- Encloses the cable entry at the rear of a robot's base. Two heavy connectors bring in power and signals; a backup battery and its small board sit inside.
- Datum: centre of the base's upright iron face. M6 threads at (±136, ±84) mm; cable opening 190 × 110.
- A rubber gasket, 2 mm thick when squeezed, lies on that face: 304 × 200 outside, 248 × 148 inside. Spacer tubes 10 mm across, round the M6 screws, run from the panel's inside to the iron and set that squeeze.
- Each connector needs a cut-out of 112 × 35, upright, and M4 screws at 130 × 32. It reaches 22 mm in from the panel's outside.
- Board 54 × 94, holes at 44 × 84. Battery holder 32 × 72, standing 60 mm high with its pack, two M4 screws 52 apart.
- Cables up to 13 mm thick bend from the connectors into the opening.
- One M6 earth point. Oil mist and wash water.
- 200 a year.

Everything is either on the back panel or passes through it, so the box is a tray: one panel with four walls folded toward the base, and no lid. It is 300 × 196 mm outside, so that its wall edges land on the gasket all round.

The 93 mm depth leaves 73 mm behind the connectors for the cables to bend, and clears the 60 mm battery pack.

The tray is laser-cut and folded from 2 mm DC01. At 200 a year that needs no press tool, and 2 mm holds self-clinching nuts, standoffs and the earth stud. Hence the plain 5.4, 4.2 and 6 mm holes, with no welding.

The connectors stand 124 mm apart, with the board between them and the battery beside one. The corners are relieved for folding and filled with seam sealer before powder coating. One side has two 12.2 mm holes, which rubber blanking grommets close against mist and water. The grommets are specified in EPDM, which oil swells and softens; they must change to nitrile (NBR).

The part in build123d (millimetres):

```python
"""Connector box. z = 0 is the back panel's inner face, 93 mm out from the base's iron face; z points toward the base, and y down."""

import math
from build123d import *

CLEARANCE = {3: 3.4, 4: 4.5, 5: 5.5, 6: 6.6, 8: 9, 10: 11, 12: 13.5, 16: 17.5}


def on_x(x, y=0, z=0, way=1):
    return Plane((x, y, z), (0, -1, 0), (way, 0, 0)).location


def on_y(x, y, z, way=1):
    return Plane((x, y, z), (1, 0, 0), (0, way, 0)).location


def up(z):
    return Pos(0, 0, z)


def spin(angle):
    return Rot(0, 0, angle)


def corners(x, y):
    return [(x, y), (-x, y), (-x, -y), (x, -y)]


def belt(circles, inset=0):
    """The outline that runs anticlockwise round circles (x, y, r); a negative r is a hollow bend."""
    circles = [(Vector(x, y), r - inset) for x, y, r in circles]
    runs = []
    for (a, ra), (b, rb) in zip(circles, circles[1:] + circles[:1]):
        angle = math.atan2((b - a).Y, (b - a).X) - math.acos((ra - rb) / (b - a).length)
        out = Vector(math.cos(angle), math.sin(angle))
        runs.append((a + out * ra, b + out * rb, Vector(-out.Y, out.X)))
    edges = []
    for (start, end, way), following in zip(runs, runs[1:] + runs[:1]):
        edges += [Edge.make_line(start, end), Edge.make_tangent_arc(end, way, following[0])]
    return Wire(edges)


def oblong(x0, x1, y0, y1, r):
    return [(x1 - r, y0 + r, r), (x1 - r, y1 - r, r), (x0 + r, y1 - r, r), (x0 + r, y0 + r, r)]


def slab(circles, levels, place=Location()):
    """A belt lofted through levels (height, inset)."""
    return Solid.make_loft([belt(circles, inset).moved(place * up(h)) for h, inset in levels], ruled=True)


def straight(a, b, inset=0):
    return [(a, inset), (b, inset)]


def rod(d, z0, z1, place=Location()):
    return Solid.make_cylinder(d / 2, z1 - z0).moved(place * up(z0))


def block(x0, x1, y0, y1, z0, z1):
    return Solid.make_box(x1 - x0, y1 - y0, z1 - z0).moved(Pos(x0, y0, z0))


def cut(*shapes):
    add(list(shapes), mode=Mode.SUBTRACT)


BOX = (300, 196, 93)
BOX_SCREWS = corners(136, 84)
SHEET = 2
SHEET_RADIUS = 2
EARTH_SPOT = (-110, 55)  # of the earth stud, on the back panel
PLUG_WINDOWS, PLUG_SCREWS = [(-62, 0), (62, 0)], corners(16, 65)  # for bulkhead housings of size 24B: holes 130 x 32, cut-out 112 x 35
PLUG_WINDOW = (35, 112)
BOARD_SPOTS = corners(22, 42)
BOX_SIDE_HOLES = [(-16, 26), (44, 26)]  # along the box's side, and from its back
BATTERY_X = -112
BATTERY_SCREWS = [(0, -26), (0, 26)]


def tray(size, holes):
    """A tray whose floor lies from z = 0 down to -SHEET, with four walls folded up; the corners are relieved, and filled with seam sealer before coating"""
    width, height, depth = size
    bend = SHEET_RADIUS + SHEET
    with BuildPart() as box:
        add(block(bend - width / 2, width / 2 - bend, bend - height / 2, height / 2 - bend, -SHEET, 0))
        for angle, out, along in ((0, width, height), (90, height, width), (180, width, height), (270, height, width)):
            with BuildSketch(mode=Mode.PRIVATE) as wall:
                with Locations((out / 2 - bend, SHEET_RADIUS)):
                    Circle(bend)
                    Circle(SHEET_RADIUS, mode=Mode.SUBTRACT)
                    Rectangle(bend, bend, align=(Align.MIN, Align.MAX), mode=Mode.INTERSECT)
                with Locations((out / 2, SHEET_RADIUS)):
                    Rectangle(SHEET, depth - bend, align=(Align.MAX, Align.MIN))
            add(Solid.extrude(wall.face(), (0, 0, along - 2 * bend)).moved(spin(angle) * on_y(0, along / 2 - bend, 0, -1)))
        for x, y, d in holes:
            cut(rod(d, -SHEET, 0, Pos(x, y)))
    return box.part


CLINCH_NUT = (5.4, 7.9)
BOX_HOLES = ([(x, y, CLEARANCE[6]) for x, y in BOX_SCREWS] + [(x + dx, y + dy, CLINCH_NUT[0]) for x, y in PLUG_WINDOWS for dx, dy in PLUG_SCREWS]
             + [(x, y, 4.2) for x, y in BOARD_SPOTS] + [(BATTERY_X, y, CLEARANCE[4]) for _, y in BATTERY_SCREWS] + [(*EARTH_SPOT, 6)])
SIDE_HOLE_D = 12.2

with BuildPart() as box:
    add(tray(BOX, BOX_HOLES))
    cut(*(slab(oblong(-PLUG_WINDOW[0] / 2, PLUG_WINDOW[0] / 2, -PLUG_WINDOW[1] / 2, PLUG_WINDOW[1] / 2, 2), straight(-SHEET, 0), Pos(x, y)) for x, y in PLUG_WINDOWS))
    cut(*(rod(SIDE_HOLE_D, -SHEET, 0, on_x(BOX[0] / 2, y, z)) for y, z in BOX_SIDE_HOLES))

result = box.part
```
